Please design the stop that keeps a rotor's iron packs and end plates from moving along the shaft. One sits at each end.

The shaft seat is 65.04 js6 and smooth, but for two 10 mm keyways that run 4 mm under each stop and a grinding relief, 2.5 mm long and 0.3 mm deep, at its front end; it can't be given further grooves or threads, which would weaken it beside the core. Measured from the end plate's outer face, the front stop has to fill the 14 mm up to a collar on the shaft, 72 across. At the rear the seat runs on for 16 mm and then drops to 55. End windings surround the place at 153 across. Packs and magnets weigh about 22 kg, and a hard set-down by crane gives 10 g, so 2.2 kN along the shaft. It turns at up to 4000 rpm, may reach 150 °C and must not disturb the balance. One part for both ends: 800 a year.

With a smooth seat and a balanced rotor, friction is the clean way to hold 2.2 kN: a plain ring, shrunk on.

The bore is 64.97, so it is 0.07 mm tight. That presses with 210,000 × 0.07/65 × 0.21 = 47 MPa. At the loose end of both tolerances about 28 MPa is left, and over 12.4 mm of contact it holds 28 × π × 65 × 12.4 × 0.1 = 7 kN, three times the load. The relief leaves the front ring only 10.7 mm of contact, but there the collar takes the thrust.

The outside is 85 mm. The hoop stress at the bore is then about 180 MPa, which C45 carries. Being steel like the shaft, the ring keeps its grip when the rotor is hot.

At 200 °C the bore grows by 0.13 mm and the ring drops over the seat. It is turned from tube, 14 mm long to fill the gap at the collar, and its bore is ground, since the grip hangs on hundredths. All edges are chamfered 0.8 mm, which leads it on from either side.

CAD program (build123d, mm):

```python
"""Shrink ring."""

from build123d import *

LEAD = 0.8  # chamfer of all edges
SEAT_D, SEAT_TIGHT, RING_TIGHT = 65, 0.04, 0.07  # the shaft's seat is 0.04 over 65; the ring, 0.07 tight on it, slides on at 200 C
RING_OD, RING_L = 85, 14
RING_BORE = SEAT_D + SEAT_TIGHT - RING_TIGHT
UP = (Align.CENTER, Align.CENTER, Align.MIN)


def round_bar(diameter, start, end, places=((0, 0),), mode=Mode.ADD):
    with Locations(*[(x, y, min(start, end)) for x, y in places]):
        Cylinder(diameter / 2, abs(end - start), align=UP, mode=mode)


def bore(diameter, start, end, places=((0, 0),)):
    round_bar(diameter, start, end, places, Mode.SUBTRACT)


with BuildPart() as ring:
    round_bar(RING_OD, 0, RING_L)
    bore(RING_BORE, 0, RING_L)
    chamfer(ring.edges().filter_by(GeomType.CIRCLE), LEAD)

result = ring.part
```
